The operator of a wire bonder slides the heated work holder about by this part, with bare fingers, while the plate inside is at up to 250 °C. Datum: the holder's axis and the plate's top; the rear is +y.

- Heat shield inside: 112 mm in diameter, up to 1 mm below the top. It has 4.1 mm holes at 20°, 160°, 235° and 305°, 7 mm down, for stainless pins 4 mm thick and 16 mm long, with M5 heads.
- At the front, a clamp lever in a 14 mm wide fork must move freely.
- At the rear, the heater's cord enters through an M10 x 1 gland 18 mm down, and the probe's lead through a 5 mm bush at x 6, 7 mm down.
- Nothing may stand above the plate, since it passes under the machine's head.
- Aim: below 60 °C to the touch. 200 a year.

Fingers must be kept away from the shield, and little heat may follow. The answer is a separate ring with air between: 128 mm inside, so 8 mm clear of the shield all round. Only four thin pins, in M5 threads, join the two.

It is turned from aluminium tube, 140 mm outside and 40 mm high, and anodised dark grey. Aluminium spreads what heat arrives over the whole ring, and the large surface sheds it. Fine knurling, 0.15 mm deep, gives grip. The top lies 1 mm below the plate.

A gap 22 mm wide at the front leaves the fork 4 mm each side. At the rear a flat is milled for the gland. There the wall is 5.5 mm thick, which carries the M10 x 1 thread. The probe's bush has its own 5 mm hole. The height is there to keep the ring cool. With the plate at 250 °C, a ring 27 mm high would hold the pins and the gland, but I expect it to reach about 66 °C, 6 °C over the aim and too hot for bare fingers. So the ring reaches 13 mm further down, where there is room. That gives it half as much outer surface again, which for the same heat cuts its rise over a room at 20 °C from 46 °C to 46 x 27 / 40 = 31 °C. The longer wall also takes up more heat from the shield, but even a quarter more makes the rise only 39 °C. I therefore expect 51 to 59 °C; this has to be measured.

The part in CadQuery (millimetres):

```python
"""Grip ring. Heights are from the table under the holder; the plate's top is at HOT_H."""

import math
import cadquery as cq

BUSH_D = 5
HOT_H = 110
GRIP_D = 140
GRIP_LOW = 69  # lower edge: the ring needs this much surface to stay below 60 C
PIN_H = 103
GRIP_PINS = (20, 160, 235, 305)
GRIP_RIBS = 120
KNURL = 0.15
PIN_THREAD = 5
PROBE_X = 6
CORD_H = 92
GLAND_Y = GRIP_D / 2 - 0.5


def flutes(d, count, width, depth, z0, z1):
    """Vee grooves along a knob or grip."""
    groove = (
        cq.Workplane("XY", origin=(0, 0, z0))
        .polyline([(-depth, 0), (depth, -width), (depth, width)])
        .close()
        .extrude(z1 - z0)
        .val()
    )
    return (
        cq.Workplane("XY")
        .polarArray(d / 2, 0, 360, count)
        .eachpoint(lambda loc: groove.moved(loc))
    )


ring = (
    cq.Workplane("XZ")
    .polyline([
        (GRIP_D / 2 - 1, GRIP_LOW),
        (GRIP_D / 2, GRIP_LOW + 1),
        (GRIP_D / 2, HOT_H - 3),
        (GRIP_D / 2 - 2, HOT_H - 1),
        (GRIP_D / 2 - 6, HOT_H - 1),
        (GRIP_D / 2 - 6, GRIP_LOW),
    ])
    .close()
    .revolve(360, (0, 0, 0), (0, 1, 0))
)
ring = ring.cut(flutes(GRIP_D, GRIP_RIBS, 1.4, KNURL, GRIP_LOW, HOT_H))
ring = ring.cut(
    cq.Workplane("XY", origin=(0, -75, GRIP_LOW))
    .box(22, 20, HOT_H - GRIP_LOW, centered=(True, False, False))
)

for angle in GRIP_PINS:
    a = math.radians(angle)
    plane = cq.Plane(
        origin=(0, 0, PIN_H), xDir=(0, 0, 1), normal=(math.cos(a), math.sin(a), 0)
    )
    ring = ring.cut(cq.Workplane(plane).circle(PIN_THREAD / 2).extrude(75))

# for the probe's lead
ring = ring.cut(
    cq.Workplane("ZX", origin=(PROBE_X, 0, PIN_H)).circle(BUSH_D / 2).extrude(75)
)

# seat of the cord's gland
ring = ring.cut(
    cq.Workplane("XY", origin=(0, GLAND_Y, GRIP_LOW))
    .box(24, 75 - GLAND_Y, HOT_H - GRIP_LOW, centered=(True, False, False))
)
ring = ring.cut(cq.Workplane("ZX", origin=(0, 0, CORD_H)).circle(10 / 2).extrude(75))

result = ring
```
